Two parallel posts, 11.5 mm apart, carry a drone's search gear below its body. Crews pull them out of a hanger whenever they change the gear. 40 posts a year.

Heights are from the post's lower end:

- The post stands on the inner face of the gear box's floor, at 0. An M3 screw comes up through the floor and must hold it.
- The box guides it up to 58 mm.
- The hanger's bores, 5.1 mm wide and 18 mm deep, begin at 89 mm.
- An M2.5 bolt crosses hanger and posts at 100 mm, in the plane of the two posts.
- At the hanger's mouth the pair carries 5.9 N m from a knock on the search coil, in either direction, and up to 1.4 N m from the gear's weight.
- Damp and grit are normal, and the post must not bend or gall in its bore.

Strength decides the material, since the bore limits the post to 5 mm. Across the pair's plane each post takes half of 7.3 N m. With a section modulus of 12.3 mm³ that is about 300 MPa at the hanger's mouth. Annealed stainless would yield or have little in hand. I use 420, quenched and tempered, which raises its strength several times, resists damp and gives a hard surface for repeated fitting.

Bright 5 mm bar needs no turning on its diameter. It is cut to 106 mm, which ends 1 mm short of the bore's bottom, so that the post can't touch there before the cross holes line up. The floor sets the post's height in the box, and the cross bolt sets the gear's height under the hanger. Both ends are faced and chamfered by 0.4 mm.

The lower end is tapped M3, 8 mm deep. The 2.7 mm cross hole lies 6 mm from the upper end. For a push across the pair it follows the neutral axis, so it costs little bending strength. All cutting is done before hardening.

The model, in OpenSCAD:

```openscad
// Hanger post.

$fn = 96;

HUB_HEIGHT = 632;
WALL = 2;
BODY_BOTTOM = -72;
HANGER_Y = 70;
HANGER_H = 42;
HANGER_PIN_Z = 11;
HANGER_PIN_HOLE = 2.7;
HANGER_POST_D = 5;
HANGER_POST_L = 106;
HANGER_POST_THREAD = 8;
HANGER_POST_CHAMFER = 0.4;
BASE_AT = [-35, -14, 418 - HUB_HEIGHT];
REAR_Z = [9, 69];
POSTS_AT = [-BASE_AT[0], HANGER_Y - BASE_AT[1], REAR_Z[0] + WALL];
HANGER_POST_PIN = BODY_BOTTOM - HANGER_H + HANGER_PIN_Z - BASE_AT[2] - POSTS_AT[2];
eps = 0.01;

module chamfered_rod(d, l, c) {
    rotate_extrude()
        polygon([
            [0, 0],
            [d / 2 - c, 0],
            [d / 2, c],
            [d / 2, l - c],
            [d / 2 - c, l],
            [0, l]
        ]);
}

module post() {
    difference() {
        chamfered_rod(HANGER_POST_D, HANGER_POST_L, HANGER_POST_CHAMFER);
        translate([0, 0, -eps])
            cylinder(r = 1.5, h = HANGER_POST_THREAD + eps);  // M3
        translate([0, 0, -eps])
            cylinder(r = 1.25, h = HANGER_POST_THREAD + 2 + eps);
        translate([0, 0, HANGER_POST_PIN])
            rotate([0, 90, 0])
                cylinder(d = HANGER_PIN_HOLE, h = HANGER_POST_D + 2 * eps, center = true);
    }
}

post();
```
